Datum: the motor's axis, with x pointing away from the craft.
- Joins a drone's motor to its arm and houses the speed controller.
- Motor: 38 mm base, four M3 threads 4 mm deep on a 25 mm circle.
- Arm: a level 16 mm tube ending at x = -30.5, with a 3.05 mm hole in its top at x = -45 for a dowel that fixes length and twist. Leads come out of its bore.
- A separate lower clamp half, 30 mm wide, has M2.5 threads at x = -36 and -54, y = ±11.
- Controller: 28 x 16 x 6 mm, sealed in a sleeve, on a cover removed from below. A plug pair 13 x 5 x 22 mm lies above it, and the motor's half must pass up to the motor. A slit rubber bush, 16 x 6 mm with a 3 mm groove, then goes round the motor's leads and keeps them off the metal's edge.
- Load: 25 N down on landing, 19 N thrust, 0.31 N m.
- The propeller blows down over it. Dust and drips.

One milled piece of 6061 gives a flat motor face, an accurate tube seat and a path for heat.

The body is 20 mm high and 36 mm wide, with a pocket 17 mm deep under a 3 mm deck. The controller, plug pair and screw heads stack to 12.7 mm, and the rest is for wire. M3x6 screws through the deck enter the motor by 3 mm. A 16 x 6 mm slot beside the motor passes the plug.

The tube lies in a half-round seat. The clamp half closes from below with a 0.6 mm gap, so the screws grip the tube before the faces meet. A 2.98 mm hole holds the dowel by a press fit.

Strength doesn't govern. At the slot, 25 N x 23.5 mm on the two 2 mm side walls is about 2 MPa. Two 15 x 5 mm windows in each side let air through. Bosses along the pocket walls take the cover's M2.5 screws.

The model, in build123d:

```python
"""Motor mount. A dowel clocks it on the tube. Its cover swings down with the controller, and brings the motor's plug out of the pocket."""

import math
from build123d import *

M25 = 2.5
M3_CLEAR = 3.4
M25_CLEAR = 2.9
MOTOR_R = 325
TUBE_D = 16
ARM_START = 60
ARM_L = 234.5
TIP_PLAY = 0.5  # the dowel sets the mount on the tube, whose sawn end stays clear of the seat's floor
CLAMP_GAP = 0.6
KEY_IN_METAL = 2.98
MOUNT_NOSE, MOUNT_TAIL, MOUNT_W, MOUNT_H, MOUNT_R = 30, -60, 36, 20, 3
NECK_X, NECK_W, NECK_BLEND = ARM_START + ARM_L + TIP_PLAY - MOTOR_R, 30, 5
SCALLOP_X, SCALLOP_R, SCALLOP_DEPTH = -45, 5, 2
CAP_PLAY, MOUNT_WAY_D, DRAIN_D = 0.5, 12, 4
POCKET_FROM, POCKET_TO, POCKET_W, POCKET_R, DECK_T = -27.5, 28, 32, 3.5, 3
WINDOW_XS, WINDOW_L, WINDOW_H = (-9, 16), 15, 5
COVER_Y = 14.5
COVER_BOSS_R = 3
PHASE_X, PHASE_SLOT, SHAFT_WAY_D = -23.5, (16, 6), 8  # the slot passes the motor's plug
MOTOR_PCD = 25


def corners(x, y):
    return [(x, y), (-x, y), (-x, -y), (x, -y)]


def turned(x, y, angle):
    c, s = math.cos(math.radians(angle)), math.sin(math.radians(angle))
    return x * c - y * s, x * s + y * c


def shifted(points, x, y):
    return [(u + x, v + y) for u, v in points]


MOTOR_HOLES = [turned(MOTOR_PCD / 2, 0, a) for a in (0, 90, 180, 270)]
CAP_HOLES = shifted(corners(9, 11), SCALLOP_X, 0)
COVER_HOLES = [(x, s * COVER_Y) for x in WINDOW_XS for s in (1, -1)]
DOWN = (Align.CENTER, Align.CENTER, Align.MAX)
CUT = Mode.SUBTRACT


def mount_outline(neck_only=False):
    nose = NECK_X - CAP_PLAY
    with BuildSketch() as sketch:
        if neck_only:
            with Locations(((MOUNT_TAIL + nose) / 2, 0)):
                Rectangle(nose - MOUNT_TAIL, NECK_W)
            fillet(sketch.vertices().group_by(Axis.X)[0], MOUNT_R)
        else:
            side = [(MOUNT_NOSE, MOUNT_W / 2), (NECK_X + (MOUNT_W - NECK_W) / 2, MOUNT_W / 2), (NECK_X, NECK_W / 2), (MOUNT_TAIL, NECK_W / 2)]
            Polygon(*side, *[(x, -y) for x, y in side[::-1]], align=None)
            tail, neck, shoulder, front = sketch.vertices().group_by(Axis.X)
            fillet(tail + shoulder + front, MOUNT_R)
            fillet([v for v in sketch.vertices() if abs(v.X - NECK_X) < 0.01], NECK_BLEND)
        with Locations(*[(SCALLOP_X, s * (NECK_W / 2 + SCALLOP_R - SCALLOP_DEPTH)) for s in (1, -1)]):
            Circle(SCALLOP_R, mode=CUT)
    return sketch.sketch


def mount_pocket():
    """The room of the speed controller, with a boss at each cover screw."""
    with BuildSketch(Plane.XY.offset(-MOUNT_H / 2)) as sketch:
        with Locations(((POCKET_FROM + POCKET_TO) / 2, 0)):
            Rectangle(POCKET_TO - POCKET_FROM, POCKET_W)
        with Locations(*COVER_HOLES):
            Circle(COVER_BOSS_R, mode=CUT)
        fillet([v for v in sketch.vertices() if abs(abs(v.Y) - POCKET_W / 2) < 0.01], POCKET_R)
    return sketch.sketch


with BuildPart() as part:
    extrude(mount_outline(), MOUNT_H / 2, both=True)
    extrude(mount_pocket(), MOUNT_H - DECK_T, dir=(0, 0, 1), mode=CUT)
    with BuildSketch(Plane.YZ.offset(NECK_X)):  # the tube's seat, and the room of the cap
        Circle(TUBE_D / 2)
        with Locations((0, CLAMP_GAP / 2)):
            Rectangle(MOUNT_W, MOUNT_H, align=(Align.CENTER, Align.MAX))
    extrude(amount=MOUNT_TAIL - NECK_X, mode=CUT)
    with BuildSketch(Plane.YZ.offset(NECK_X)):
        Circle(MOUNT_WAY_D / 2)
    extrude(amount=POCKET_FROM - NECK_X, mode=CUT)
    with BuildSketch(Plane.YZ.offset(POCKET_TO)):
        Circle(DRAIN_D / 2)
    extrude(amount=MOUNT_NOSE - POCKET_TO, mode=CUT)
    with BuildSketch(Plane.XZ):
        with Locations(*[(x, 0) for x in WINDOW_XS]):
            SlotOverall(WINDOW_L, WINDOW_H)
    extrude(amount=MOUNT_W / 2, both=True, mode=CUT)
    with BuildSketch(Plane.XY.offset(MOUNT_H / 2)):
        Circle(SHAFT_WAY_D / 2)
        with Locations(*MOTOR_HOLES):
            Circle(M3_CLEAR / 2)
        with Locations((PHASE_X, 0)):
            SlotOverall(*PHASE_SLOT, rotation=90)
    extrude(amount=-DECK_T, mode=CUT)
    with Locations(*CAP_HOLES):
        Hole(M25_CLEAR / 2)
    with Locations((SCALLOP_X, 0, 0)):
        Hole(KEY_IN_METAL / 2)
    with Locations(*COVER_HOLES):
        Cylinder(M25 / 2, MOUNT_H / 2, align=DOWN, mode=CUT)

result = part.part
```
